Two formed ASA half shells, 7.5 mm thick, end at a cross seam 5,900 mm from the stern of a slender boat. This piece joins them to the after face of a 12 mm plywood bulkhead, which lies at 5,894 mm and doesn't touch the shells. At 5,874 mm the shells' inside is a smooth oval, about 820 mm wide and 1,246 mm high, and it widens slightly going forward. A bilge pump's pad on the bulkhead reaches down to 94 mm above the inside of the keel, and the pump's body hangs 37 mm clear of the plywood. The joint passes hull bending and must stay watertight; two boats are built a year.

The shells need glue area that a 12 mm plywood edge can't give. I cut a closed ring from 20 mm ASA sheet, the same plastic as the shells, so that both bond alike and grow alike in the sun. Cutting from sheet needs no tool and follows the oval directly.

The ring is 20 mm deep along the hull. Around a girth of about 3.4 m that gives some 68,000 mm² of bond to the shells. Across its face it is 45 mm wide, for the bond to the plywood. This leaves the pump's pad free, and 20 mm of thickness stays under the pump's body.

Because it is one piece, it also ties the port and starboard halves together. The outline follows the narrower, after section less 0.1 mm for glue. The edge is cut square, so the glue fills the slight wedge toward the bulkhead.

The part in CadQuery (millimetres):

```python
"""After shell ring.

x runs to port, y up from the loaded water line, and z forward from the ring's after face, 5874 from the stern.
"""

import math
import cadquery as cq

LENGTH, WALL, DRAFT, BOND = 17000, 7.5, 1.5, 0.1
HULL_LINES = (
    (0, 170, 340, 810, 0, 0.10),
    (1500, 290, 30, 865, -40, 0.12),
    (4500, 400, -270, 925, -80, 0.13),
    (8500, 425, -350, 960, -90, 0.13),
    (12500, 380, -330, 980, -80, 0.13),
    (15500, 225, -250, 985, -50, 0.22),
    (LENGTH, 58, -150, 985, -30, 0.35))
SEAMS = (5900, 10760, 15400)  # each side is four shells, bonded over joint rings
PLY = 12
RING = 20


def sin(angle):
    return math.sin(math.radians(angle))


def cos(angle):
    return math.cos(math.radians(angle))


def tan(angle):
    return math.tan(math.radians(angle))


def faired(lines, x):
    """Half breadth, keel, deck, drop and fullness at x, on the fair curves through the lines."""
    weights = [math.prod((x - other[0]) / (row[0] - other[0]) for other in lines if other is not row) for row in lines]
    return [sum(weight * row[i] for weight, row in zip(weights, lines)) for i in range(1, 6)]


def skin_point(lines, x, angle):
    """A point of the port side: the angle runs from -90 at the keel to 90 on deck."""
    half, keel, deck, drop, full = faired(lines, x)
    c, s = cos(angle), sin(angle)
    y = half * c * (1 + full * s * s)
    return cq.Vector(x, y, (keel + deck) / 2 + ((deck - keel) / 2 - y * tan(DRAFT)) * s * (1 + full * c * c) + drop * c * c)


def skin_normal(lines, x, angle):
    point = skin_point(lines, x, angle)
    return (skin_point(lines, x, angle + 0.01) - point).cross(skin_point(lines, x + 1, angle) - point).normalized()


def inner_point(lines, x, angle, inset):
    point, normal = skin_point(lines, x, angle), skin_normal(lines, x, angle)
    across = cq.Vector(0, normal.y, normal.z)
    return point - across * (inset / across.dot(across))


def hull_frame(x, thickness, inset=WALL + BOND):
    """The whole section at x, inset from the skin, as a flat plate: x to port, y up."""
    # the port section is carried a little past the centre plane, then trimmed to it
    angles = list(range(-100, 101, 10))
    points = [inner_point(HULL_LINES, x, angle, inset) for angle in angles]
    port_side = cq.Workplane("XY").box(2000, 4000, 4 * thickness, centered=(False, True, True))
    return (
        cq.Workplane("XY")
        .spline([(point.y, point.z) for point in points], parameters=angles)
        .close()
        .extrude(thickness)
        .intersect(port_side)
        .mirror("YZ", union=True)
    )


AFT_BULKHEAD_X = SEAMS[0] - PLY / 2
x = AFT_BULKHEAD_X - RING

result = hull_frame(x, RING).cut(hull_frame(x, RING, WALL + 45))
```
